- Holds the emergency stop and the battery gauge of a battery carrier, behind an opening in its hood.
- Datum: cabinet floor's top and the bracket's front face, within 2 mm of the opening's middle line.
- The hood's opening is 125 mm wide and reaches from 72 to 276 mm above the floor.
- Stop switch, centred 117 mm up: a 12 mm plunger passes forward to a 60 mm knob. The body lies behind and is held by two M5 screws, 76 mm apart, one above the other.
- Gauge, centred 227 mm up: 52 mm body, 62 mm bezel, clamped by a ring nut from behind.
- The floor has two M6 threads, 50 mm apart, 38 mm behind the front face.
- A fist may strike the knob with 500 N.
- 150 a year.

The blow on the knob sets the thickness. It acts 104 mm above the bend, so the upright sees 52 Nm. At 90 mm wide and 5 mm thick that is 139 MPa. A 3 mm sheet would see over 380 MPa and stay bent, even in S355.

So it is one S355 strip, 5 mm thick, cut by laser and folded once to an L. The 90 mm width takes the 62 mm bezel and stays inside the hood's opening. The upright is 290 mm high and ends 14 mm above the opening's top edge.

The foot runs backward for 54 mm, away from the hand. Two 6.6 mm holes in it match the floor's threads, clear of the 8 mm bend.

The gauge gets a 52.5 mm hole. The stop gets a 22 mm hole for its plunger and two 5.5 mm holes for its screws, which go in from the front.

CAD program (FreeCAD, mm):

```python
"""Control bracket."""

import math
import FreeCAD as App
import Part
from FreeCAD import Vector

DECK_BEND_R = 8
PANEL_W = 90
PANEL_H = 290
PANEL_T = 5
STOP_Z, METER_Z, STOP_PITCH = 117, 227, 76
PANEL_FEET = [(k * 25, 38) for k in (-1, 1)]
CLEAR = {3: 3.4, 4: 4.5, 5: 5.5, 6: 6.6, 8: 9, 10: 11, 12: 13, 20: 22}
X, Y, Z = Vector(1, 0, 0), Vector(0, 1, 0), Vector(0, 0, 1)


def folded(depth, height, t, radius):
    """The section of a sheet that is bent into an L, with this inside radius."""
    c = radius + t  # the centre of the bend, from both outer faces

    def at(y, z):
        return Vector(-PANEL_W / 2, y, z)

    def bend(r):
        m = c - r * math.sqrt(0.5)
        return Part.Arc(at(c - r, c), at(m, m), at(c, c - r)).toShape()

    return Part.Face(Part.Wire([
        bend(c),
        Part.makeLine(at(c, 0), at(depth, 0)),
        Part.makeLine(at(depth, 0), at(depth, t)),
        Part.makeLine(at(depth, t), at(c, t)),
        bend(radius),
        Part.makeLine(at(t, c), at(t, height)),
        Part.makeLine(at(t, height), at(0, height)),
        Part.makeLine(at(0, height), at(0, c)),
    ]))


def drilled(points, way, d, depth):
    """Holes from these points."""
    return [Part.makeCylinder(d / 2, depth, Vector(*p), way) for p in points]


bracket = folded(54, PANEL_H, PANEL_T, DECK_BEND_R).extrude(X * PANEL_W)
holes = drilled([(0, 0, METER_Z)], Y, 52.5, PANEL_T)  # for a 52 mm panel gauge
holes += drilled([(0, 0, STOP_Z)], Y, 22, PANEL_T)
holes += drilled([(0, 0, STOP_Z + k * STOP_PITCH / 2) for k in (-1, 1)], Y, CLEAR[5], PANEL_T)
holes += drilled([(u, v, 0) for u, v in PANEL_FEET], Z, CLEAR[6], PANEL_T)

result = bracket.cut(holes)
Part.show(result)
```
